The nose of a robotic mower runs on two small swivelling wheels. Each wheel is to be made from two equal pieces, joined at the middle plane; 200,000 pieces a year.

Datum: middle plane and axis of the wheel.
- The axle runs 40 mm above the ground.
- Two 608 bearings (8 × 22 × 7 mm), one each side. A sleeve of Ø12 × 18 mm keeps their inner rings apart, so the outer rings must stand 9 mm from the middle plane.
- The fork's legs are at least 17.7 mm from the middle plane beside the wheel. At the axle, a spacer of Ø12 × 2.3 mm fills the gap between each bearing's inner ring and the leg.
- The fork's underside comes down to 51 mm above the axle.
- Load: the nose's 63 N on one wheel, doubled for bumps, so 126 N.
- Rolls over grass, gravel and paving, swivels on the spot, and gets wet and muddy.
- It should not cut into soft turf.

The axle's height sets the diameter at 80 mm. Two halves let each piece draw straight out of a simple mould and still give a closed, hollow wheel that mud can't fill.

Each half is 16 mm wide once it is welded, and leaves at least 1.7 mm to the fork. The outer edge has a 9 mm radius, so the wheel slides round on turf instead of digging in.

The tread wall is 3.8 mm thick at the joint and the side web 3.5 mm. Six ribs run out from the hub and end about 2 mm short of the tread wall, so they stiffen the web only. The bearing's seat is Ø21.8, a press of 0.2 mm on the 22 mm ring, and its shoulder stands 9 mm from the middle as the sleeve requires.

Two pegs and two holes on the joint face let any half fit any other, turned round. Tread and hub walls meet there and are welded. Both are moulded 0.5 mm past the middle plane, which is what the weld takes off each half. Walls that ended at the plane would leave the shoulders 8.5 mm from the middle, and the sleeve would keep the bearings from seating. The pegs reach 2.5 mm past the plane and the holes 3 mm, so the pegs don't touch bottom before the melt is pressed out.

PA6 is tough, wears slowly on gravel and welds well, but it swells in the damp. Growth of 0.6% would open a seat of Ø21.94 by 0.13 mm, twice the 0.06 mm of its press, so the outer rings would come loose and creep, though shoulders and fork would still keep the bearings in. The halves are therefore made of acetal, which can be welded too. Even soaked it grows by less than 0.5%, or 0.11 mm at the seat, and so keeps at least 0.09 mm of its 0.2 mm press. The price is some toughness, and a tread that wears faster on gravel.

CAD program (CadQuery, mm):

```python
"""Caster half. Half a caster wheel; two are welded at z = 0, where the pegs of each enter the holes of the other.
The bearings are shut in by the seats' shoulders and the fork."""

import math
import cadquery as cq

CASTER_D = 80
CASTER_W = 32
MELT = 0.5  # what the weld takes off each half at the joint


def lean(height, draft):
    return abs(height) * math.tan(math.radians(draft))


def peg(z0, z1, d, draft=0.7):
    """A boss, or the core pin of a hole: d across at its tip z1, and wider by the draft at its root z0."""
    return cq.Solid.makeCone(
        d / 2 + lean(z1 - z0, draft),
        d / 2,
        abs(z1 - z0),
        cq.Vector(0, 0, z0),
        cq.Vector(0, 0, math.copysign(1, z1 - z0)),
    )


def rib(a, b, z0, z1, t, draft=0.7):
    """A wall along x from a to b, t thick at its free edge z1."""
    grow = 2 * lean(z1 - z0, draft)
    return (
        cq.Workplane("XY", origin=((a + b) / 2, 0, z1))
        .rect(b - a, t)
        .workplane(offset=z0 - z1)
        .rect(b - a + grow, t + grow)
        .loft(ruled=True)
    )


r, w = CASTER_D / 2, CASTER_W / 2

half = (
    cq.Workplane("XZ")
    .polyline([
        (r, -MELT),
        (r - 1.2, w),
        (10.9, w),
        (10.9, w - 7),
        (9.5, w - 7),
        (9.8, -MELT),  # the seat's press is for acetal
        (13.8, -MELT),
        (14.2, w - 3.5),
        (r - 4.7, w - 3.5),
        (r - 3.8, -MELT),
    ])
    .close()
    .revolve(360, (0, 0), (0, 1))
)
half = half.edges("%CIRCLE").filter(lambda e: abs(e.radius() - (r - 1.2)) < 0.01).fillet(9)
half = half.edges("%CIRCLE").filter(lambda e: abs(e.radius() - (r - 4.7)) < 0.01).fillet(5.5)

spoke = rib((r - 6) / 3, r - 6, w - 3, 1, 2)
for k in range(6):
    half = half.union(spoke.rotate((0, 0, 0), (0, 0, 1), 60 * k))

boss = peg(0, -2.5, 1.7)
pin = peg(-MELT, 3, 1.8)
half = half.union(cq.Workplane("XY").polarArray(r - 1.9, 45, 360, 2).eachpoint(lambda loc: boss.moved(loc)))
half = half.cut(cq.Workplane("XY").polarArray(r - 1.9, -45, 360, 2).eachpoint(lambda loc: pin.moved(loc)))

result = half
```
